Packs from different batches vary by 1 mm either way in length, yet the robot's battery must sit without rattling and come out without tools. This part closes the rear end of the battery's bay. From the nominal rear end of the pack, a foam pad of 80 x 20 mm fills the first 5.5 mm when squeezed, with its middle 19 mm above the floor. The floor is a flat sheet, and two M4 thumb screws go down through it 22.5 mm behind the pack, 80 mm apart. They have 8 mm collars and 16 mm knurled heads that begin 6 mm up. Foam and braking push backward with 38 N. One per robot, 200 a year.

An angle that is pushed against the foam and then clamped takes up the pack's tolerance. It is bent from 2 mm aluminium: an upright 30 mm high, which covers the pad, and a foot 30 mm long.

The foot has two slots, 4.5 mm wide, that let it move 3 mm either way. The pack needs 1 mm, and the rest lets the foam be set. The 8 mm collars bear on both sides of each slot.

Clamping must hold 38 N by friction. At a coefficient of 0.2 on one face, each screw has to press with 38 / (2 x 0.2) = 95 N, which fingers manage. The slots' middles are 17 mm behind the front face, so even at the end of the travel a knurled head stays 4 mm clear of the upright. At 104 mm wide, the foot reaches 12 mm past each screw.

The part in CadQuery (millimetres):

```python
"""Battery stop. z = 0 is the floor and y runs backward; the pack's nominal rear end lies at y = 285."""

import cadquery as cq


def both(x, *ys):
    """The same places to the left and to the right."""
    return [(side * x, y) for side in (1, -1) for y in ys]


CLEAR = {3: 3.4, 4: 4.5, 5: 5.5, 6: 6.6, 8: 9}  # clearance holes
BATTERY, BATTERY_Y = (140, 230, 85), 170  # the pack's width, length and height, each of which may be 1 off, and the y of its middle
FOAM_FITTED = 5.5
HOLDER_T = 2
HOLDER_LIP = 30
BATTERY_BACK, STOP_FOOT, STOP_SLOT = BATTERY_Y + BATTERY[1] / 2, 30, 6  # the stop is pushed against the pack, and clamped in its slots
STOP_Y = BATTERY_BACK + FOAM_FITTED
THUMB_SCREWS = both(40, STOP_Y + 17)

# The section of a sheet with a square bend of radius HOLDER_T
stop = (
    cq.Workplane("YZ")
    .moveTo(STOP_Y, HOLDER_LIP)
    .lineTo(STOP_Y, 2 * HOLDER_T)
    .tangentArcPoint((2 * HOLDER_T, -2 * HOLDER_T))
    .lineTo(STOP_Y + STOP_FOOT, 0)
    .lineTo(STOP_Y + STOP_FOOT, HOLDER_T)
    .lineTo(STOP_Y + 2 * HOLDER_T, HOLDER_T)
    .tangentArcPoint((-HOLDER_T, HOLDER_T))
    .lineTo(STOP_Y + HOLDER_T, HOLDER_LIP)
    .close()
    .extrude(THUMB_SCREWS[0][0] + 12, both=True)
)

slots = (
    cq.Workplane("XY")
    .pushPoints(THUMB_SCREWS)
    .slot2D(STOP_SLOT + CLEAR[4], CLEAR[4], 90)
    .extrude(HOLDER_T)
)

result = stop.cut(slots)
```
